Below a robot's forearm bearing hangs a small gearbox; this part is its case. It carries a pinion shaft and encloses the spur stage that turns it.

Datum: the shaft's axis, and the flat seat on the elbow housing; depths run away from the housing, which has a 36 mm bore on the axis.

- Needle bearing 20 × 26 × 16, from 18 to 2 mm inside the housing.
- Double-row ball bearing 17 × 40 × 17.5, depth 4.5 to 22. It takes up to 5.1 kN along the shaft, both ways, and is held by a flat ring 64 mm outside with four M4 screws on a 52 circle.
- Spur wheel, 84 mm over its teeth, depth 31 to 41; nut and shaft end to 45.5.
- Motor pinion, 22 mm across, 51 mm from the shaft.
- Motor plate closing the case at depth 50, which must locate exactly.
- Cable clamp for a 16 mm bundle, on a 30 mm post with an M6 stud. The post stands on the side that faces away from the wrist, at depth 22, 62 mm sideways from the shaft's axis toward the motor pinion's side.

Grease inside, coolant mist outside. 4,000 a year.

Shaft alignment decides the layout: both bearing seats are bored in this one piece, from the open side. A spigot of 35.92 mm enters the housing's bore, centres the case there and holds the needle bearing in a 5 mm wall.

The thrust goes both ways. One way it meets the shoulder behind the ball bearing; the other way, the retaining ring. That seat is 17.3 deep, so the bearing stands 0.2 mm proud and the ring clamps it without play.

The gear room is 88 mm across, 2 mm clear of the wheel, with a 30 mm pocket for the motor pinion. The outline, 108 by 129 mm, wraps both and leaves at least 5.5 mm of wall round them. Outside one of the three screw holes the wall thins to 2.8 mm at the housing.

A356 keeps the moving link light. It is sand cast round one core, with 1° of draft toward the housing. Three M6 holes run right through, so the same screws clamp motor plate and case to the housing. Two 6 mm dowels fix the motor's centre distance. Two grease ports serve the room, and an M6 thread in the side takes the cable clamp's post.

Neither joint face has a groove for a seal, and bare metal faces would let grease creep out and coolant mist in. So both the seat on the housing and the face under the motor plate get a bead of flange sealant at assembly. It runs unbroken inside the screw holes and dowels, past which mist could creep. Whoever parts a joint cleans its faces and lays a new bead.

The part in build123d (millimetres):

```python
"""J4 gear case. The origin lies on the forearm's turning axis (J4), which runs along x.
The pinion shaft's axis is at x = 185, y = 20; the seat on the housing is at z = -100, and depths from it run toward -z."""

import math
from dataclasses import dataclass, replace
from functools import cache
from types import SimpleNamespace as Sizes
from build123d import *

PITCH = {3: 0.5, 4: 0.7, 5: 0.8, 6: 1.0, 8: 1.25, 10: 1.5, 12: 1.75, 16: 2.0, 24: 1.5}  # M24 is fine
CLEARANCE = {3: 3.4, 4: 4.5, 5: 5.5, 6: 6.6, 8: 9, 10: 11, 16: 18}
CAP_HEAD = {3: 5.5, 4: 7, 5: 8.5, 6: 10, 8: 13, 10: 16, 16: 24}  # ISO 4762
HEX_KEY = {3: 2.5, 4: 3, 5: 4, 6: 5, 8: 6, 10: 8, 16: 14}
COUNTERBORE = {3: 6.5, 4: 8, 5: 10, 6: 11, 8: 15, 10: 18, 16: 34}
LEAD_IN, CLAMP_WALL = 0.5, 2.5
CLAMP_POST = 30
WIDE_FIT = 0.08
DOWEL_GRIP = 0.02
CUP_GRIP = 0.03
SEAL_LEAD_ANGLE = 25  # ISO 6194: the cone on which a shaft enters its lip seal
DRAFT_ANGLE = 1  # of sand-cast walls, from the parting
CUT = Mode.SUBTRACT


def on_x(x, y=0, z=0, way=1):
    return Plane((x, y, z), x_dir=(0, 1, 0), z_dir=(way, 0, 0))


def on_y(y, x=0, z=0, way=-1):
    return Plane((x, y, z), x_dir=(1, 0, 0), z_dir=(0, way, 0))


def on_z(z, x=0, y=0, way=1):
    return Plane((x, y, z), x_dir=(1, 0, 0), z_dir=(0, 0, way))


def within(frame, plane):
    return Plane(frame.location * plane.location)


def polar(r, angle):
    return r * math.cos(math.radians(angle)), r * math.sin(math.radians(angle))


def circle_of(d, count, start=0.0, gap=0.0):
    """Places on a pitch circle, less those within gap degrees of +x."""
    angles = [(start + 360 * k / count) % 360 for k in range(count)]
    return [polar(d / 2, a) for a in angles if min(a, 360 - a) >= gap]


@dataclass
class Holes:
    """Like holes in a face, whose normal points out of the metal."""

    face: Plane
    at: list
    d: float
    depth: float
    thread: float = 0  # tapped length
    sink: float = 0  # depth of the counterbore
    sink_d: float = 0
    reamed: bool = False
    point: float = 140  # of the drill

    def on(self, frame):
        return replace(self, face=within(frame, self.face))

    @property
    def drill(self):
        return round(self.d - PITCH[self.d], 2) if self.thread else round(self.d - 0.2, 1) if self.reamed else self.d

    def cutters(self):
        r = self.drill / 2
        steps = [(self.sink_d / 2, self.sink)] if self.sink else []
        steps += [(self.d / 2, self.thread or self.depth - 1)] if self.thread or self.reamed else []
        side, top = [], 0
        for radius, depth in [*steps, (r, self.depth)]:
            side, top = [*side, (radius, -top), (radius, -depth)], depth
        tool = spun([(0, 0), *side, (0, -self.depth - r / math.tan(math.radians(self.point / 2)))])
        return [tool.moved(self.face.location * Pos(*p)) for p in self.at]


def tapped(face, at, size, length):
    return Holes(face, at, size, length + 2.5 * PITCH[size], thread=length)


@dataclass
class Seat:
    """A round machined recess: face is its floor, and its wall rises by depth."""

    face: Plane
    d: float
    depth: float
    fit: bool = False  # H7, with a lead-in

    def on(self, frame):
        return replace(self, face=within(frame, self.face))

    def cutters(self):
        r = self.d / 2
        mouth = [(r, self.depth - LEAD_IN), (r + LEAD_IN, self.depth)] if self.fit else [(r, self.depth)]
        return [spun([(0, 0), (r, 0), *mouth, (0, self.depth)], self.face)]


@dataclass
class Screws:
    """Like cap screws: face lies under their heads, grip is what they clamp, sink how deep the heads lie."""

    name: str
    face: Plane
    at: list
    size: int
    length: int
    grip: float
    sink: float = 0

    def on(self, frame, name=None):
        return replace(self, face=within(frame, self.face), name=name or self.name)

    @property
    def clear(self):
        depth = self.sink + self.grip + 0.5
        return Holes(self.face.offset(self.sink), self.at, CLEARANCE[self.size], depth, 0, self.sink, COUNTERBORE[self.size])

    @property
    def tapped(self):
        return tapped(self.face.offset(-self.grip), self.at, self.size, self.length - self.grip + 2 * PITCH[self.size])

    @property
    def copies(self):
        return copies(self.name, len(self.at))

    def placed(self, link):
        return [link * self.face.location * Pos(*p) * make_cap_screw(self.size, self.length) for p in self.at]


@dataclass
class Clamp:
    """A cable clamp on its screw, and on a post if that has a height: face is the tapped face, with x toward the bundle."""

    face: Plane
    d: int
    post: int = 0

    @property
    def seat(self):
        return self.face.offset(self.post)

    @property
    def eye(self):
        return within(self.seat, on_y(0, self.d / 2 + 9, self.d / 2 + CLAMP_WALL, way=1))

    @property
    def tapped(self):
        return tapped(self.face, [(0, 0)], 6, 12)


def grease_port(face, depth):
    return Holes(face, [(0, 0)], 8, depth, thread=11)


def copies(name, count):
    return [f"{name}-{k + 1}" for k in range(count)]


ELBOW_RISE = 215


def centres(j):
    return j.module * (j.wheel + j.pinion) / 2


J4_HYPOID = Sizes(module=1.75, ring=45, starts=3, d=16, offset=-20, face=(116, 146), thread=(52, 75), neck=19.5, journal=82, thrust=104.5, wheel=131)
NEEDLE_BEARING, THRUST_BEARING = (20, 26, 16), (17, 40, 17.5)  # HK2016, 3203
PINION_WAY = 21
J4_SLANT = 12
J4_SIDE = Plane(Pos(0, 0, ELBOW_RISE) * Rot(J4_SLANT, 0, 0))  # the drive hangs down and outward
J4_GEARS = Sizes(module=1, wheel=82, pinion=20)
J4_SHAFT_AT, J4_MOTOR_ANGLE, J4_SPIGOT, J4_SPIGOT_END = (185, -J4_HYPOID.offset), 105, 36, -80
J4_MOTOR_AT = tuple(a + b for a, b in zip(J4_SHAFT_AT, polar(centres(J4_GEARS), J4_MOTOR_ANGLE)))
J4_CASE_Z = (-100, -150, -160)  # seat on the housing, joint, motor face; the first two get a bead of flange sealant
J4_BEARING_END, CLAMP_GAP = J4_HYPOID.thrust + THRUST_BEARING[2], 0.2  # below the J4 axis; a clamped ring stands so far proud of its seat
J4_RETAINER, RETAINER = Plane((*J4_SHAFT_AT, -J4_BEARING_END), (*polar(1, J4_MOTOR_ANGLE), 0), (0, 0, -1)), (32, 64, 4)
J4_CASE = [(135, -30, 50), (243, -30, 12), (243, 66, 14), (210, 99, 10), (135, 99, 6)]
J4_DOWELS = [(235, 0), (205, 84)]
J4_CLAMP = Clamp(within(on_z(J4_CASE_Z[1], J4_CASE[0][0], 82).rotated((0, DRAFT_ANGLE, 0)), Plane((0, 0, 28), (0, 0, -1), (-1, 0, 0))), 16, CLAMP_POST)
J4_SPUR_GREASE = [grease_port(on_x(J4_CASE[1][0], 28, -136), 18), grease_port(on_x(J4_CASE[0][0], 42, -136, way=-1), 17)]
J4_CASE_SCREWS = Screws("J4 gear case screw", within(J4_SIDE, on_z(J4_CASE_Z[2] + 7, way=-1)), [(232, 20), (232, -58), (142, -57)], 6, 65, 53, 7)
RETAINER_SCREWS = Screws("Retainer screw", J4_RETAINER.offset(RETAINER[2]), circle_of(52, 4, 45), 4, 12, RETAINER[2] + CLAMP_GAP)
DOWEL = (6, 16)


def outline(corners, inset=0.0, plane=Plane.XY):
    """A closed wire through corners (x, y, radius), moved inward by inset."""
    points = [Vector(c[0], c[1]) for c in corners]
    hand = math.copysign(1, sum(a.cross(b).Z for a, b in zip(points, points[1:] + points[:1])))
    bends = []
    for k, (p, corner) in enumerate(zip(points, corners)):
        u, v = (points[k - 1] - p).normalized(), (points[(k + 1) % len(points)] - p).normalized()
        half, middle = math.acos(u.dot(v)) / 2, (u + v).normalized()
        convex = math.copysign(1, hand * v.cross(u).Z)
        p += middle * (convex * inset / math.sin(half))
        r = max(corner[2] - convex * inset, 1) if len(corner) > 2 and corner[2] else 0
        bends.append((p + u * (r / math.tan(half)), p + middle * (r / math.sin(half) - r), p + v * (r / math.tan(half))))
    edges = []
    for bend, following in zip(bends, bends[1:] + bends[:1]):
        if (bend[0] - bend[2]).length > 1e-6:
            edges.append(Edge.make_three_point_arc(*map(plane.from_local_coords, bend)))
        edges.append(Edge.make_line(plane.from_local_coords(bend[2]), plane.from_local_coords(following[0])))
    return Wire(edges)


def sketch(corners, plane=Plane.XY, inset=0.0):
    return Face(outline(corners, inset, plane))


def half_section(profile):
    return Face(Wire.make_polygon([(r, 0, z) for r, z in profile]))


def spun(profile, plane=Plane.XY):
    return Solid.revolve(half_section(profile), 360, Axis.Z).moved(plane.location)


def stepped(outside, inside=(), cones=()):
    """The half section of a turned piece from its steps (d, z0, z1), with a lead-in on each outer corner.
    At the corners in cones (d, z, drop) it is the long one for a lip seal."""
    ends = (outside[0][1], outside[-1][2])
    points = [(d / 2, z) for d, *span in outside for z in span]
    points += [(d / 2, z) for d, *span in inside or [(0, *ends)] for z in span][::-1]
    profile, drops = [], {(d / 2, z): drop for d, z, drop in cones}
    for a, p, b in zip(points[-1:] + points, points, points[1:] + points[:1]):
        u, v = Vector(*a) - Vector(*p), Vector(*b) - Vector(*p)
        if p[0] and v.cross(u).Z > 0 and min(u.length, v.length) > 2.2 * LEAD_IN:
            drop, run = (drops[p], drops[p] / math.tan(math.radians(SEAL_LEAD_ANGLE))) if p in drops else (LEAD_IN, LEAD_IN)
            profile += [(p[0] + drop * w.normalized().X, p[1] + run * w.normalized().Y) for w in (u, v)]
        else:
            profile.append(p)
    return profile


J4_ROOM = -J4_CASE_Z[1] - J4_BEARING_END + CLAMP_GAP
J4_CASE_SEATS = [Seat(J4_RETAINER.offset(-CLAMP_GAP), 88, J4_ROOM), Seat(on_z(CLAMP_GAP - J4_BEARING_END, *J4_MOTOR_AT, way=-1), 30, J4_ROOM),
                 Seat(J4_RETAINER.offset(-THRUST_BEARING[2]), THRUST_BEARING[1], THRUST_BEARING[2] - CLAMP_GAP, True),
                 Seat(on_z(-J4_HYPOID.journal, *J4_SHAFT_AT, way=-1), NEEDLE_BEARING[1] - CUP_GRIP, J4_HYPOID.thrust - J4_HYPOID.journal, True)]
J4_CASE_HOLES = [Holes(on_z(J4_CASE_Z[1], way=-1), J4_CASE_SCREWS.at, CLEARANCE[6], 50.5), J4_CLAMP.tapped, RETAINER_SCREWS.tapped, *J4_SPUR_GREASE,
                 Holes(on_z(J4_SPIGOT_END), [J4_SHAFT_AT], PINION_WAY, 3),
                 Holes(on_z(J4_CASE_Z[1], way=-1), [(x, -y) for x, y in J4_DOWELS], DOWEL[0] - DOWEL_GRIP, 10, reamed=True)]


@cache
def j4_gear_case_body():
    with BuildPart() as p:
        extrude(sketch(J4_CASE, on_z(J4_CASE_Z[1])), J4_CASE_Z[0] - J4_CASE_Z[1], taper=DRAFT_ANGLE)
        add(spun(stepped([(J4_SPIGOT - WIDE_FIT, -102, J4_SPIGOT_END)]), on_z(0, *J4_SHAFT_AT)))
    return p.part


@cache
def make_cap_screw(d, length):
    r, edge = CAP_HEAD[d] / 2, d / 10
    with BuildPart() as p:
        revolve(half_section([(0, -length), (d / 2 - 0.5, -length), (d / 2, 0.5 - length), (d / 2, 0), (r, 0), (r, d - edge), (r - edge, d), (0, d)]), Axis.Z)
        with BuildSketch(on_z(d)):
            RegularPolygon(HEX_KEY[d] / 2, 6, major_radius=False)
        extrude(amount=-0.55 * d, mode=CUT)
    return p.part


body = j4_gear_case_body()
seats = J4_CASE_SEATS
holes = J4_CASE_HOLES

with BuildPart() as p:
    add(body)
    for seat in seats:
        add(seat.cutters(), mode=CUT)
    for group in holes:
        add(group.cutters(), mode=CUT)

result = p.part
```
